Three equal links join a pair of novelty handcuffs, and we need 300,000 of them a year. The two end links each hang in a cast zinc eye with a 4 mm hole and a 3 mm round section. The middle one hangs in its neighbours. All must swing freely.

With the chain taut, the cuffs should be 45 to 55 mm apart; the two eyes take up 11.3 mm of that between them. The chain must carry 300 N without a lasting bend. The zinc eyes are already in place when a link is closed, and they must not be overheated. The finished chain is plated in one piece and gets sweaty in use.

A link has to be closed through its neighbours, which points to bent wire. I use cold-drawn C10C steel, 2.6 mm thick: it bends and welds well, and passes the 4 mm eye with room to swing.

The link is an oval of four arcs, 20 × 13.4 mm outside. Its ends have an inside radius of 2.9 mm, which seats the eye's 3 mm section. The flatter sides bend to a centre-line radius of 13.2 mm.

The joint is a butt weld in the middle of one side. Bending stress there is about half that at the ends, and the heat stays away from the zinc. At 300 N I estimate 325 MPa at the ends, where drawn wire yields at 400 or more. The weld itself must be proved by a pull test.

Each link is 14.8 mm long inside, so the cuffs stand 3 × 14.8 + 11.3 = 55.7 mm apart, 0.7 mm over the limit. Links 19.5 mm long would cure that.

CAD program (CadQuery, mm):

```python
"""Ring. Cold-drawn wire, butt-welded once it is linked"""

from math import cos, radians, sin, tan
import cadquery as cq

RING_L, RING_WIRE, RING_END_R, RING_SIDE = 20, 2.6, 4.2, 60  # an oval of four arcs; each side sweeps RING_SIDE degrees
RING_END_X = (RING_L - RING_WIRE) / 2 - RING_END_R
RING_SIDE_R = RING_END_R + RING_END_X / sin(radians(RING_SIDE / 2))
RING_WELD = (0, RING_END_X / tan(radians(RING_SIDE / 2)) - RING_SIDE_R)  # mid-side, where a pull stresses the wire half as much

# where a side meets an end, and halfway from there to mid-side
bend_x = RING_SIDE_R * sin(radians(RING_SIDE / 2))
bend_y = RING_END_R * cos(radians(RING_SIDE / 2))
half_x = RING_SIDE_R * sin(radians(RING_SIDE / 4))
half_y = RING_WELD[1] + RING_SIDE_R * (1 - cos(radians(RING_SIDE / 4)))
end_x = RING_END_X + RING_END_R

path = (
    cq.Workplane("XY")
    .moveTo(*RING_WELD)
    .threePointArc((half_x, half_y), (bend_x, -bend_y))
    .threePointArc((end_x, 0), (bend_x, bend_y))
    .threePointArc((0, -RING_WELD[1]), (-bend_x, bend_y))
    .threePointArc((-end_x, 0), (-bend_x, -bend_y))
    .threePointArc((-half_x, half_y), RING_WELD)
    .close()
)

ring = (
    cq.Workplane("YZ", origin=(0, RING_WELD[1], 0))
    .circle(RING_WIRE / 2)
    .sweep(path)
)

result = ring
```
